A gear shaft in a machine's oil-wetted headstock ends in a ball bearing near the outer wall. The opening there must be closed and the bearing held.

- Bearing: 6004, 42 mm outside, in a 42 mm bore. Its outer face lies 5 mm inside the flat iron wall, and the shaft ends flush with it.
- Only the outer ring may be touched. The inner ring and shaft turn.
- A worm drive pushes the shaft outward with up to 460 N, and reverses often.
- A felt ring 100 mm in diameter lies on the same wall, centred 90 mm from the shaft.
- Oil must stay inside. It stands 7 mm above the lower edge of the bore. The part comes off for service.
- Quantity: 40 a year.

One turned disc does both jobs. A spigot 41.95 mm in diameter and 5.5 mm long enters the bore. At 5 mm it would, at nominal sizes, meet the bearing just as the flange meets the wall. Real parts will not do both: a spigot slightly too long holds the flange off the wall and loads the bearing with the screws' pull, and one too short lets the shaft shift at each reversal. The spare 0.5 mm allows for this: at fitting the spigot is faced back to the bearing's measured depth, less 0.05 mm, and its sharp edge is broken again. The shaft can still shift by about that much at each reversal, but the gap keeps the screws' pull off the balls and leaves the shaft room to grow as it warms. A recess 36 mm wide and 3.5 mm deep, about 3 mm once the spigot is faced, leaves a 3 mm rim that bears on the outer ring alone, clear of the turning parts.

The flange is 63 mm in diameter and 5 mm thick. It covers 10.5 mm of wall all round the bore. Dry metal faces let standing oil weep through, so the flange is bedded in liquid sealant at each fitting. It ends well short of the felt ring, which comes within 40 mm of the shaft's axis. Three M4 screws on a 53 mm circle hold it. They share 460 N, about 153 N each, or 18 MPa in the thread.

C45 bar is turned and drilled, then blackened against rust. Facing leaves the spigot's rim bare, but there the oil protects it.

The model, in OpenSCAD:

```openscad
// Pinion cap. Its flange is bedded in liquid sealant at each fitting.

$fn = 96;

BEARING_CAP_SCREWS = [53, 3, 60];  // pitch circle diameter, count, start angle
CLEARANCE = 4.5;                   // M4
eps = 0.01;

spigot_d = 41.95;
flange_d = 63;
recess_d = 36;
bottom = -5.5;                     // 0.5 to spare: faced at fitting to the bearing's measured depth, less 0.05
recess_top = -2;
top = 5;
edge = 0.5;

module ring_of(d, count, start = 0) {
    for (k = [0 : count - 1])
        rotate([0, 0, start + 360 * k / count])
            translate([d / 2, 0, 0])
                children();
}

// Spigot and flange, with the two ends chamfered.
module body() {
    rotate_extrude()
        polygon([
            [0, bottom],
            [spigot_d / 2 - edge, bottom],
            [spigot_d / 2, bottom + edge],
            [spigot_d / 2, 0],
            [flange_d / 2, 0],
            [flange_d / 2, top - edge],
            [flange_d / 2 - edge, top],
            [0, top]
        ]);
}

difference() {
    body();

    // Recess in the spigot
    translate([0, 0, bottom - eps])
        cylinder(d = recess_d, h = recess_top - bottom + eps);

    // Screw holes
    ring_of(BEARING_CAP_SCREWS[0], BEARING_CAP_SCREWS[1], BEARING_CAP_SCREWS[2])
        translate([0, 0, -eps])
            cylinder(d = CLEARANCE, h = top + 2 * eps);
}
```
